- Guides the piston rod of a small single-acting air cylinder, through 5 million strokes of 6.9 mm.
- Rod: 5.96 mm, stainless steel, greased at assembly.
- Datum: the shoulder at the rear of the bush's seat in the aluminium body. Ahead of it the seat is 8 mm in diameter and 9 mm long, and ends at the body's front face.
- Behind the shoulder is a spring pocket of 10 mm diameter. The bush goes in from there.
- A return spring, 9 mm outside and 7.6 mm inside, pushes forward on the bush with 5 to 10 N.
- A vent hole opens into the pocket from 1.05 mm behind the shoulder and must stay clear.
- The chamber is vented, so nothing has to be sealed.
- A part on the rod comes to 0.4 mm from the body's front face.

A stainless rod would gall in bare aluminium, so it gets a bush of phosphor bronze. Seat, flange and reamed bore are turned in one chucking, which keeps the bore true to the seat.

The bore is reamed to 6 mm, 0.04 mm over the rod. Pressing the bush into its seat closes the bore by about 0.013 mm, which leaves about 0.027 mm of play, still enough for a greased rod. The bush is 9.8 mm long, more than one and a half times the rod's diameter, to keep the rod from tilting. It ends 0.2 mm inside the body's front face, so the part on the rod cannot strike it.

The seat is 8.025 mm, a light press fit. A flange, 9.6 mm wide, rests on the shoulder and gives the spring a flat bronze face. The spring pushes the bush home, so the press fit carries none of its force. The flange is 1 mm thick and just clears the vent.

Both mouths of the bore are chamfered, and a slim taper at the front leads the bush into its seat.

The model, in build123d:

```python
"""Rod bush. z = 0 is the flange's rear face and z points forward; the body's shoulder lies at z = 1."""

from math import radians, tan
from build123d import *

LEAD_IN = 0.3
LEAD_IN_ANGLE = 30
BUSH_SEAT = 8
PRESS = 0.025
ROD_D = 6
BUSH_FLANGE_D, BUSH_FLANGE_T, BUSH_L = 9.6, 1, 9.8
LEAD_IN_L = LEAD_IN / tan(radians(LEAD_IN_ANGLE))


def half_section(points, plane=Plane.XZ):
    """The outline of a turned shape, as (radius, height) corners."""
    with BuildSketch(plane) as section:
        with BuildLine():
            Polyline(*points, close=True)
        make_face()
    return section.sketch


seat = (BUSH_SEAT + PRESS) / 2
outline = [
    (ROD_D / 2, LEAD_IN), (ROD_D / 2 + LEAD_IN, 0), (BUSH_FLANGE_D / 2, 0), (BUSH_FLANGE_D / 2, BUSH_FLANGE_T), (seat, BUSH_FLANGE_T),
    (seat, BUSH_L - LEAD_IN_L), (seat - LEAD_IN, BUSH_L), (ROD_D / 2 + LEAD_IN, BUSH_L), (ROD_D / 2, BUSH_L - LEAD_IN),
]
with BuildPart() as bush:
    revolve(half_section(outline), Axis.Z)

result = bush.part
```
